Fork holding a robot's tilting wrist, 2.38 m from the shoulder; 270 kg payload, bend peak 3,060 N m. IP67, 300 a year. Datum: wrist centre, x to the tool, y left, z up, mm.

- x −505: forearm, spigot 140, 12 M12 on 172, pin at y 86.
- y −132: gear unit, flange 221, spigot 182 inward, 16 M8 on 202, pin at z −101.
- Left: bearing 125 × 22, floor at y 117; seal 100 × 10 inside it.
- x −246, y −128: motor plate 164, six M6 on 148; its motor, 100 square, reaches y 138 with its plug.
- x −142, y −142: idler axle 25, M10.
- y ±142: covers 649 × 304, 22 M8 each.
- y 121: cable parts, M4 at x −136, z 60/−10 and x −150, z −56/−96.
- The wrist tilts ±120°: rear sweep radius 158, tool flange 200 across, ending at x 200.

Every kilogram here costs up to 9.81 × 2.38 = 23 N m at the shoulder, so the fork is aluminium, A356 in temper T6. Sand casting with cores makes the cheeks and the motor's room in one piece, and 300 a year doesn't pay for a metal mould of this size.

The cheeks stand 206 mm apart, which leaves the 200 mm tool flange 3 mm on each side. Each is 39 mm deep to the cover's face, enough to seat the gear unit's spigot on one side and the bearing on the other. The wall behind the wrist lies at x −166, 8 mm clear of its sweep, and slopes back above and below so that the flange can tilt to 120°.

Behind that wall is the motor's room, open to the left under the cover. A rim 24 mm wide takes the covers' screws and gasket.

The gear side is machined first and locates the other set-ups, so both bores of the bend axis come out in line.

CAD program (CadQuery, mm):

```python
"""Wrist fork."""

import math
import cadquery as cq

STOCK = 4  # on the machined faces of castings
LEAD_IN = 1  # chamfer of seats and spigots
SEAT_PLAY = 0.02  # goes onto the seat of a bought spigot: H7 on h7
POINT = 118  # of a drill
PITCH = {4: 0.7, 6: 1, 8: 1.25, 10: 1.5, 12: 1.75}
TAPER = {8: (1, 8), 10: (1, 8)}  # pitch and length to DIN 906: a plug whose thread tapers 1:16, so that it wedges and seals in the mouth of its hole


def top(z, x=0, y=0):
    return cq.Plane((x, y, z), (1, 0, 0), (0, 0, 1))


def near(y, x=0, z=0):
    """A face that looks to the robot's right. Its own axes are x and z."""
    return cq.Plane((x, y, z), (1, 0, 0), (0, -1, 0))


def far(y, x=0, z=0):
    return cq.Plane((x, y, z), (1, 0, 0), (0, 1, 0))


def front(x, y=0, z=0):
    return cq.Plane((x, y, z), (0, 1, 0), (1, 0, 0))


def rear(x, y=0, z=0):
    return cq.Plane((x, y, z), (0, 1, 0), (-1, 0, 0))


def polar(radius, angle):
    return radius * math.cos(math.radians(angle)), radius * math.sin(math.radians(angle))


def ring(circle, count, start=0):
    return [polar(circle / 2, start + 360 * k / count) for k in range(count)]


def corners(width, height):
    return [(sx * width / 2, sy * height / 2) for sx, sy in ((1, 1), (-1, 1), (-1, -1), (1, -1))]


def spun(*profile):
    """The solid that a profile of (radius, height) sweeps about the z axis."""
    return cq.Workplane("XZ").polyline(profile).close().revolve(360, (0, 0, 0), (0, 1, 0)).val()


def drilled(face, spots, d, depth, tap=0, tap_depth=0):
    """A set of holes, with their threads at the major diameter, and drill points."""
    r = d / 2
    wall = [(tap / 2, 0), (tap / 2, -tap_depth), (r, -tap_depth)] if tap else [(r, 0)]
    tool = spun((0, 0), *wall, (r, -depth), (0, -depth - r / math.tan(math.radians(POINT / 2))))
    return cq.Workplane(face).pushPoints(spots).eachpoint(lambda loc: tool.moved(loc), True)


def tapped(face, spots, size, depth):
    """Blind holes are drilled two and a half pitches deeper than their thread."""
    pitch = PITCH[size]
    return drilled(face, spots, round(size - pitch + 0.01, 1), depth + math.ceil(2.5 * pitch), size, depth)


def ported(face, spots, size, depth):
    """Holes of this depth for taper plugs. Only the mouth is tapped."""
    pitch, length = TAPER[size]
    return drilled(face, spots, size - pitch, depth, size, length + 2 * pitch + 0.5)


def dowelled(face, spots, d=10):
    """Holes for dowels of 10 x 30 or 6 x 20, which stand half in each piece."""
    return drilled(face, spots, d, {10: 17, 6: 12}[d])


def bored(face, d, depth):
    """A bore of this depth under a machined face, with a lead-in at its mouth."""
    r = d / 2
    tool = spun((0, -depth), (r, -depth), (r, -LEAD_IN), (r + LEAD_IN, 0), (r + LEAD_IN, STOCK), (0, STOCK))
    return cq.Workplane(obj=tool.moved(face.location))


def seat_for(d):
    return round(d + SEAT_PLAY, 2)


# cycloidal reducer 125N, 1225 N m, 1:81
REDUCER_5_FLANGE_D, REDUCER_5_SPIGOT_D = 221, 182
REDUCER_5_CASE_CIRCLE, REDUCER_5_CASE_COUNT = 202, 16
PINION_5, IDLER_5, GEAR_5 = (2, 21), (2, 83), (2, 59)  # module and teeth


def centres(a, b):
    return a[0] * (a[1] + b[1]) / 2


FORK_HALF, FORK_GAP, FORK_REAR, TUBE_R = 142, 103, -505, 116
NOSE_R, TAIL_R, NOSE_RUN, TAIL_X = 152, 98, -60, -399  # the outline of cheeks and covers: two arcs and the straights between them
COVER_RIM = 24
KEEL_HALF = 104
IDLER_X = -centres(IDLER_5, GEAR_5)
MOTOR_5_X = IDLER_X - centres(PINION_5, IDLER_5)
REDUCER_5_Y = -FORK_HALF + 10
PLATE_5_D, PLATE_5_SEAT, PLATE_5_OPENING = 164, 14, 134
BEARING_5, SEAL_5 = (80, 125, 22), (78, 100, 10)  # 6016-2RS1, greased for life; DIN 3760
BEARING_5_FLOOR = FORK_HALF - BEARING_5[2] - 3  # the outer ring floats 2 over it, since reducer 5 holds the body along its axis
CABLE_FLOOR = FORK_GAP + 18  # of the cable room in the far cheek
AXLE_D, AXLE_SEAT, FORK_PILOT, FORK_BORE = 25, 6, 140, 124
COVER_SPOTS = [(NOSE_R - 12, 0), (TAIL_X - TAIL_R + 12, 0)] + [(x, side * z) for side in (1, -1) for x, z in (
    polar(NOSE_R - 12, 20), polar(NOSE_R - 12, 41), polar(NOSE_R - 12, 64), polar(NOSE_R - 12, 91), (-84, 138), (-166, 125), (-230, 114), (-310, 101), (-392, 88), (-466, 54))]
PORT_SPOTS = [(x, side * z) for x, z in ((-410, 42), (-205, 88)) for side in (1, -1)]
FORK_NEAR, FORK_FAR, FORK_END = near(-FORK_HALF), far(FORK_HALF), rear(FORK_REAR)


def oval(face, nose, tail):
    """The outline of the wrist, with these radii about the nose's centres and the tail's."""
    turn = math.degrees(math.asin((nose - tail) / (NOSE_RUN - TAIL_X)))

    def at(x, r, angle):
        dx, y = polar(r, angle)
        return x + dx, y

    return (
        cq.Workplane(face)
        .moveTo(0, -nose)
        .threePointArc((nose, 0), (0, nose))
        .lineTo(NOSE_RUN, nose)
        .threePointArc(at(NOSE_RUN, nose, 90 + turn / 2), at(NOSE_RUN, nose, 90 + turn))
        .lineTo(*at(TAIL_X, tail, 90 + turn))
        .threePointArc((TAIL_X - tail, 0), at(TAIL_X, tail, 270 - turn))
        .lineTo(*at(NOSE_RUN, nose, 270 - turn))
        .threePointArc(at(NOSE_RUN, nose, 270 - turn / 2), (NOSE_RUN, -nose))
        .close()
    )


def fork_gap(half, inset=0):
    """The room that the tilting body swings in."""
    return (
        cq.Workplane(near(half))
        .polyline([(200, -200), (200, 200), (-244 - inset, 200), (-166 - inset, 66), (-166 - inset, -66), (-244 - inset, -200)])
        .close()
        .extrude(2 * half)
        .edges("|Y")
        .filter(lambda e: abs(e.Center().z) < 67)
        .fillet(30)
    )


def fork_skin():
    # the tube narrows towards the cheeks, with a radius of 300 at the bend
    bend = math.atan2(TUBE_R - 100, 400 - 280)
    run = 300 * math.tan(bend / 2)
    tube = (
        cq.Workplane("XY")
        .moveTo(FORK_REAR, 0)
        .lineTo(FORK_REAR, TUBE_R)
        .lineTo(-400 - run, TUBE_R)
        .tangentArcPoint((-400 + run * math.cos(bend), TUBE_R - run * math.sin(bend)), relative=False)
        .lineTo(-280, 100)
        .lineTo(-280, 0)
        .close()
        .revolve(360, (0, 0, 0), (1, 0, 0))
    )
    keel = (
        cq.Workplane(near(KEEL_HALF))
        .polyline([(-470, -20), (-470, -66), (-374, -130), (-200, -134), (-200, -20)])
        .close()
        .extrude(2 * KEEL_HALF)
        .edges(cq.selectors.NearestToPointSelector((-470, 0, -66)))
        .fillet(40)
        .edges(cq.selectors.NearestToPointSelector((-374, 0, -130)))
        .fillet(70)
        .edges("<Y or >Y")
        .filter(lambda e: e.Center().z < -21 and e.Center().x < -201)
        .fillet(24)
    )
    return oval(near(FORK_HALF), NOSE_R, TAIL_R).extrude(2 * FORK_HALF).union(tube).union(keel).cut(fork_gap(FORK_GAP))


def fork_room():
    """The room of motor 5, open under the far cover, and the cored holes of the seats."""
    motor_room = (
        oval(near(FORK_HALF + 40), NOSE_R - COVER_RIM, TAIL_R - COVER_RIM)
        .extrude(2 * FORK_HALF + 40 - PLATE_5_SEAT - 18)
        .cut(fork_gap(200, 12))
        .cut(cq.Workplane(rear(FORK_REAR + 42)).rect(400, 400).extrude(60))
    )
    cable_room = (
        oval(far(CABLE_FLOOR), NOSE_R - COVER_RIM - 1, TAIL_R - COVER_RIM - 1)
        .extrude(63)
        .cut(cq.Workplane(far(CABLE_FLOOR)).circle((BEARING_5[1] + 28) / 2).extrude(63))
        .cut(cq.Workplane(far(CABLE_FLOOR)).moveTo(-450, 0).rect(300, 400).extrude(63))
    )
    return [
        motor_room,
        cable_room,
        cq.Workplane(rear(FORK_REAR + 60)).circle(FORK_BORE / 2).extrude(100),
        cq.Workplane(near(-FORK_GAP, MOTOR_5_X)).circle(PLATE_5_OPENING / 2).extrude(80),
        cq.Workplane(near(-FORK_GAP + 20)).circle(REDUCER_5_SPIGOT_D / 2 - STOCK).extrude(100),
        cq.Workplane(far(FORK_GAP - 20)).circle(90 / 2).extrude(100),
    ]


COVER_TAPS = [tapped(face, COVER_SPOTS, 8, 17) for face in (FORK_NEAR, FORK_FAR)]
REDUCER_5_TAPS = tapped(near(REDUCER_5_Y), ring(REDUCER_5_CASE_CIRCLE, REDUCER_5_CASE_COUNT, 180 / REDUCER_5_CASE_COUNT), 8, 20)
PLATE_5_TAPS = tapped(near(PLATE_5_SEAT - FORK_HALF, MOTOR_5_X), ring(148, 6), 6, 11)
AXLE_TAP = tapped(near(AXLE_SEAT - FORK_HALF, IDLER_X), [(0, 0)], 10, 22)
FORK_TAPS = tapped(FORK_END, ring(172, 12, 15), 12, 28)
FORK_VENTS = ported(front(-166), corners(72, 60), 8, 19)
FORK_RECESSES = drilled(FORK_NEAR, PORT_SPOTS, 16, 8)
FORK_PORTS = ported(near(9 - FORK_HALF), PORT_SPOTS, 10, 26)
COUPLING_TAPS = tapped(far(CABLE_FLOOR, -150, -76), [(0, 20), (0, -20)], 4, 10)
TRAY_TAPS = tapped(far(CABLE_FLOOR), [(-136, -60), (-136, 10)], 4, 10)
FORK_DOWELS = [dowelled(FORK_END, [(86, 0)]), dowelled(near(REDUCER_5_Y), [(0, -REDUCER_5_CASE_CIRCLE / 2)], 6)]
# Each joint has two gauge holes, one on either link. They lie parallel when the axis is at zero, and only then does the mastering gauge enter both.
GAUGE_HOLE = drilled(top(NOSE_R + 2, 0, -FORK_GAP - 8), [(0, 0)], 6, 13)
FORK_HOLES = [*COVER_TAPS, REDUCER_5_TAPS, PLATE_5_TAPS, AXLE_TAP, FORK_TAPS, FORK_VENTS, FORK_PORTS, COUPLING_TAPS, TRAY_TAPS, *FORK_DOWELS, GAUGE_HOLE]
FORK_NEAR_SEATS = [bored(FORK_NEAR, REDUCER_5_FLANGE_D + 2, REDUCER_5_Y + FORK_HALF),
                   bored(near(REDUCER_5_Y), seat_for(REDUCER_5_SPIGOT_D), 1 - FORK_GAP - REDUCER_5_Y),
                   bored(near(-FORK_HALF, MOTOR_5_X), PLATE_5_D, PLATE_5_SEAT), bored(near(-FORK_HALF, IDLER_X), AXLE_D, AXLE_SEAT)]
FORK_FAR_SEATS = [bored(FORK_FAR, seat_for(BEARING_5[1]), FORK_HALF - BEARING_5_FLOOR), bored(far(BEARING_5_FLOOR), SEAL_5[1], SEAL_5[2] + 1)]
FORK_END_SEAT = bored(FORK_END, FORK_PILOT, 8)

fork = fork_skin()
for tool in [*fork_room(), *FORK_NEAR_SEATS, *FORK_FAR_SEATS, FORK_END_SEAT, FORK_RECESSES, *FORK_HOLES]:
    fork = fork.cut(tool)

result = fork
```
